Two guards, one on either side, keep a wafer cassette from shifting sideways in a rotor that turns at up to 2,800 rpm; one part should serve both sides, which makes 400 a year. Each starts in a 3 mm deep socket in the rotor's back plate, 59 mm to the side of the axis and 19 mm above it, and ends on the rear face of a front ring, 157 mm in front of the plate, whose opening is 156 mm across. The cassette slides in from the front with its wall 53 mm from the axis, and the guard must stay at least 1 mm off it, since it grows by 0.5 mm in the warm nitrogen; deionised water runs over everything.

A straight rod beside the cassette would end in the ring's opening, with nothing to be welded to. At this height the ring begins 75.6 mm from the middle, so the rod bends outward by 65 degrees near its front, on a 15 mm radius. The bend also leaves the cassette a wider way in.

The front end is milled flat where it lies on the ring. The slanting cut makes a face 19 mm long, of which 7.4 mm lies on the ring.

A diameter of 9.5 mm leaves 1.25 mm to the cassette. The rod weighs 95 g and pulls outward with 0.095 × 0.062 × 293² = 506 N. On two supports that gives 506 × 157 / 8 = 9.9 N m, or 118 MPa. A 6 mm rod would see 187 MPa, close to the yield of soft 316L.

Bright 316L bar needs only bending, a milled end and a polish. The rod is symmetrical about its plane of bending, so turned half round it fits the other side.

The model, in FreeCAD:

```python
"""Side rod. Bent outward at the front, and milled flat where it lies on the ring.

The origin lies on the rod's own axis, in the front face of the back plate; z points to the front and x outward.
"""

import FreeCAD as App
import Part
from FreeCAD import Vector
from math import cos, radians, sin, tan

Z = Vector(0, 0, 1)
ROTOR_FRONT_W = -58
ROTOR_RING_T = 5
ROTOR_BACK_W = -220
RAIL_L = ROTOR_FRONT_W - ROTOR_RING_T - ROTOR_BACK_W
SIDE_ROD_D = 9.5
SIDE_ROD_BEND = 65
SIDE_ROD_R = 15
SIDE_ROD_OUT = 16
SIDE_ROD_END = 24
SIDE_ROD_KNEE, SIDE_ROD_LEG = RAIL_L - SIDE_ROD_OUT / tan(radians(SIDE_ROD_BEND)), 31
ROD_SOCKET = 3

way = Vector(sin(radians(SIDE_ROD_BEND)), 0, cos(radians(SIDE_ROD_BEND)))

# the bend starts and ends this far from the knee
setback = SIDE_ROD_R * tan(radians(SIDE_ROD_BEND / 2))
bend_z = SIDE_ROD_KNEE - setback

straight = Part.makeCylinder(SIDE_ROD_D / 2, bend_z + ROD_SOCKET, Z * -ROD_SOCKET, Z)
section = Part.Face(Part.Wire(Part.makeCircle(SIDE_ROD_D / 2, Z * bend_z, Z)))
bend = section.revolve(Vector(SIDE_ROD_R, 0, bend_z), Vector(0, 1, 0), SIDE_ROD_BEND)
leg = Part.makeCylinder(SIDE_ROD_D / 2, SIDE_ROD_LEG - setback, Z * SIDE_ROD_KNEE + way * setback, way)
rod = straight.multiFuse([bend, leg])

# flat on the ring at the top, and cut off square at the outer end
room = Part.makeBox(
    SIDE_ROD_END + SIDE_ROD_D,
    2 * SIDE_ROD_D,
    RAIL_L + 2 * ROD_SOCKET,
    Vector(-SIDE_ROD_D, -SIDE_ROD_D, -2 * ROD_SOCKET),
)
rod = rod.common(room).removeSplitter()

result = rod
Part.show(result)
```
